- Closes the load end of an electric cylinder, guides its rod and carries it on a machine bed.
- Positions are from the barrel's end face, positive toward the load; left is as seen from the load.
- Barrel: 95 mm bore, four M10 threads on an 85 mm square, a 5.8 mm dowel hole 31 mm left of and 48 mm below the axis.
- Barrel's end face: 111 mm square, sealed by a 100 x 2 mm O-ring. Keyways 14 mm wide, above and below in the bore, reach 52 mm from the axis. Each side has two T-slots, 20 mm either side of its middle, 6.5 mm wide and 5 mm deep.
- Bed: flat, 92 mm below the axis, M12 bolts with 24 mm washers.
- Rod: 60 mm. It runs in a pressed bush, 70 mm outside and 35 long, and a pressed wiper, 68 x 5 mm.
- Stop: a rubber ring, 84 mm outside, 70 inside, 20 thick, whose free face lies at +4 mm. A piston nose of 86 mm squeezes it and may reach +16 mm, with up to 25 kN. The piston's 93.5 mm body begins 23 mm behind the nose's face.
- Bellows: an 86 mm collar about 19 mm long under a 9 mm band clamp; the next folds clear 80 mm.
- Grease for the bush comes from the left through an M8 x 1 nipple, to a 4 mm groove round the bush at +31 mm.
- Dusty hall; 300 a year.

Head and foot are one piece of C45, flame-cut and milled all over, so no joint lies between the bush's seat and the bed. The head is 120 mm wide and 38 thick; the foot is 175 wide and 25 high, with 13.5 mm holes 154 mm apart and 26 mm spot faces for the washers.

The 94.97 mm spigot, the 90 mm well for the stop, the bush seat and the wiper seat all open toward the barrel. One set-up cuts them, which keeps the rod in line with the bore. A 65 mm lip at the front stops the wiper from being pushed out.

In front, an 86 mm boss has a groove 11 mm wide and 1 deep, into which the clamp draws the bellows' collar. The 76 mm nose beyond it houses the wiper inside the first folds. A shaped O-ring groove in the rear face seals the barrel. The steel is blackened.

The model, in CadQuery:

```python
"""Front block."""

import math
import cadquery as cq

AXIS_H = 92  # above the soles: the motor's flange just clears the bed
PILOT_PLAY = 0.03  # a spigot in a bored seat
LEAD_IN = 0.5
CHAMFER = 1
BLIND_PITCHES = 4  # a blind hole is drilled this much deeper than its thread
CLEAR = {3: 3.4, 4: 4.5, 6: 6.6, 8: 9, 10: 11, 12: 13.5}  # ISO 273 medium
BARREL_W = 111
BORE = 95  # honed to H8: it guides the piston and centres this block
KEYWAY_SPAN = 104
TIE_M = 10
TIE_SQUARE = 85
TIE_CBORE_D, TIE_CBORE_H = 18, 11
DOWEL_D, DOWEL_L, DOWEL_AT = 5, 16, (-31, -48)  # keeps the block roughly upright; a surface plate under its sole sets it while the screws are tightened
DOWEL_HOLE = DOWEL_L / 2 + 1
NIPPLE_M = 8
NIPPLE_PITCH = 1
FOOT_W, FOOT_H, FOOT_R = 175, 25, 6.5
FOOT_M, FOOT_PITCH = 12, 154  # holes for the user's M12 bolts of class 12.9
SPOT_D, SPOT_H = 26, 0.5  # DIN 974-1, for ISO 7089 washers
BLOCK_CHAMFER = 3
SPIGOT_D = BORE - PILOT_PLAY
GROOVE_W = 2.7
GROOVE_H = 1.55
GROOVE_R, GROOVE_SLOPE, GROOVE_BEND = 50.5, 30, 15  # the groove passes inside the T-slots and climbs over the keyways
GROOVE_TOP = (KEYWAY_SPAN + BARREL_W) / 4
FRONT_W, FRONT_T = 120, 38
BOSS_D, BOSS_L = 86, 22  # carries the bellows' rear collar
NOSE_D, NOSE_L = 76, 6  # holds the wiper, inside the first folds
FRONT_L = FRONT_T + BOSS_L + NOSE_L
FRONT_SPIGOT_L = 6
LIP_D, LIP_L = 65, 2  # keeps the wiper in
BUSH_D = 70
BUSH_L = 35
FEED_Z, FEED_D, FEED_TAP = 31, 4, 10  # from the nipple to the groove round the bush
WIPER_D = 68
WIPER_L = 5
WIPER_Z = FRONT_L - LIP_L - WIPER_L
BUSH_Z = WIPER_Z - BUSH_L
FRONT_BUFFER_D = 84
BUFFER_RECESS_H = 2
BUFFER_RECESS_D = FRONT_BUFFER_D + 0.5
WELL_D = 90  # the buffer lies in this well, with room to bulge, and the piston's nose follows it in
WELL_Z = BUSH_Z - BUFFER_RECESS_H
WAIST_W, WAIST_H, WAIST_INSET = 11, 1, 2  # the clamp draws the bellows' collar into this groove


def revolved(points):
    """A solid of revolution about Z, from a half section of (radius, z) points."""
    return cq.Workplane("XZ").polyline(points).close().revolve(360, (0, 0), (0, 1))


def block_body(width, thickness):
    """The square head of a block on its foot."""
    w, f, ledge = width / 2, FOOT_W / 2, FOOT_H - AXIS_H
    side = [(f, -AXIS_H), (f, ledge), (w, ledge), (w, w - BLOCK_CHAMFER), (w - BLOCK_CHAMFER, w)]
    corners = cq.selectors.BoxSelector((-w - 1, ledge - 1, -1), (w + 1, ledge + 1, thickness + 1))
    return (
        cq.Workplane("XY")
        .polyline(side + [(-x, y) for x, y in reversed(side)])
        .close()
        .extrude(thickness)
        .edges("|Z")
        .edges(corners)
        .fillet(FOOT_R)
    )


def groove_sketch(grow=0.0):
    """The middle line of the O-ring's groove, or one that much further out."""
    r, top, slope = GROOVE_R + grow, GROOVE_TOP + grow, math.radians(GROOVE_SLOPE)
    flat = (r - top * math.cos(slope)) / math.sin(slope)
    side = [(flat, -top), (r / math.sin(slope), 0), (flat, top)]
    points = side + [(-x, -y) for x, y in side]
    return (
        cq.Sketch()
        .polygon(points + points[:1])
        .vertices("<Y or >Y")
        .fillet(GROOVE_BEND + grow)
        .reset()
        .vertices("<X or >X")
        .fillet(r)
        .reset()
    )


boss, rear = FRONT_T + BOSS_L, -FRONT_SPIGOT_L
ledge = FOOT_H - AXIS_H

spigot = cq.Workplane("XY").circle(SPIGOT_D / 2).extrude(rear).faces("<Z").edges().chamfer(LEAD_IN)

waist = FRONT_T + WAIST_INSET
nose = revolved([
    (0, FRONT_T),
    (BOSS_D / 2, FRONT_T),
    (BOSS_D / 2, waist),
    (BOSS_D / 2 - WAIST_H, waist),
    (BOSS_D / 2 - WAIST_H, waist + WAIST_W),
    (BOSS_D / 2, waist + WAIST_W),
    (BOSS_D / 2, boss - CHAMFER),
    (BOSS_D / 2 - CHAMFER, boss),
    (NOSE_D / 2, boss),
    (NOSE_D / 2, FRONT_L - CHAMFER),
    (NOSE_D / 2 - CHAMFER, FRONT_L),
    (0, FRONT_L),
])

# well, buffer recess, bush seat, wiper seat and lip
bore = revolved([
    (0, rear),
    (WELL_D / 2 + LEAD_IN, rear),
    (WELL_D / 2, rear + LEAD_IN),
    (WELL_D / 2, WELL_Z),
    (BUFFER_RECESS_D / 2, WELL_Z),
    (BUFFER_RECESS_D / 2, BUSH_Z),
    (BUSH_D / 2 + LEAD_IN, BUSH_Z),
    (BUSH_D / 2, BUSH_Z + LEAD_IN),
    (BUSH_D / 2, WIPER_Z),
    (WIPER_D / 2, WIPER_Z),
    (WIPER_D / 2, WIPER_Z + WIPER_L),
    (LIP_D / 2, WIPER_Z + WIPER_L),
    (LIP_D / 2, FRONT_L),
    (0, FRONT_L),
])

o_ring_groove = (
    cq.Workplane("XY")
    .placeSketch(groove_sketch(GROOVE_W / 2))
    .extrude(GROOVE_H)
    .cut(cq.Workplane("XY").placeSketch(groove_sketch(-GROOVE_W / 2)).extrude(GROOVE_H))
)

dowel_hole = cq.Workplane("XY").center(*DOWEL_AT).circle(DOWEL_D / 2).extrude(DOWEL_HOLE)

# the nipple's thread, the drilled hole beyond it, and the feed
drilled_d, drilled_l = NIPPLE_M - NIPPLE_PITCH, FEED_TAP + BLIND_PITCHES * NIPPLE_PITCH
feed = (
    cq.Workplane("XY", origin=(-FRONT_W / 2, 0, FEED_Z))
    .polyline([
        (0, 0),
        (0, NIPPLE_M / 2),
        (FEED_TAP, NIPPLE_M / 2),
        (FEED_TAP, drilled_d / 2),
        (drilled_l, drilled_d / 2),
        (drilled_l, FEED_D / 2),
        (FRONT_W / 2, FEED_D / 2),
        (FRONT_W / 2, 0),
    ])
    .close()
    .revolve(360, (0, 0), (1, 0))
)

foot_holes = (
    cq.Workplane("XZ", origin=(0, ledge - SPOT_H, FRONT_T / 2))
    .pushPoints([(-FOOT_PITCH / 2, 0), (FOOT_PITCH / 2, 0)])
    .circle(SPOT_D / 2)
    .extrude(-(FOOT_R + SPOT_H))
    .pushPoints([(-FOOT_PITCH / 2, 0), (FOOT_PITCH / 2, 0)])
    .circle(CLEAR[FOOT_M] / 2)
    .extrude(FOOT_H)
)

result = (
    block_body(FRONT_W, FRONT_T)
    .union(spigot)
    .union(nose)
    .cut(bore)
    .cut(o_ring_groove)
    .copyWorkplane(cq.Workplane("XY", origin=(0, 0, FRONT_T)))
    .rarray(TIE_SQUARE, TIE_SQUARE, 2, 2)
    .cboreHole(CLEAR[TIE_M], TIE_CBORE_D, TIE_CBORE_H)
    .cut(dowel_hole)
    .cut(feed)
    .cut(foot_holes)
)
```
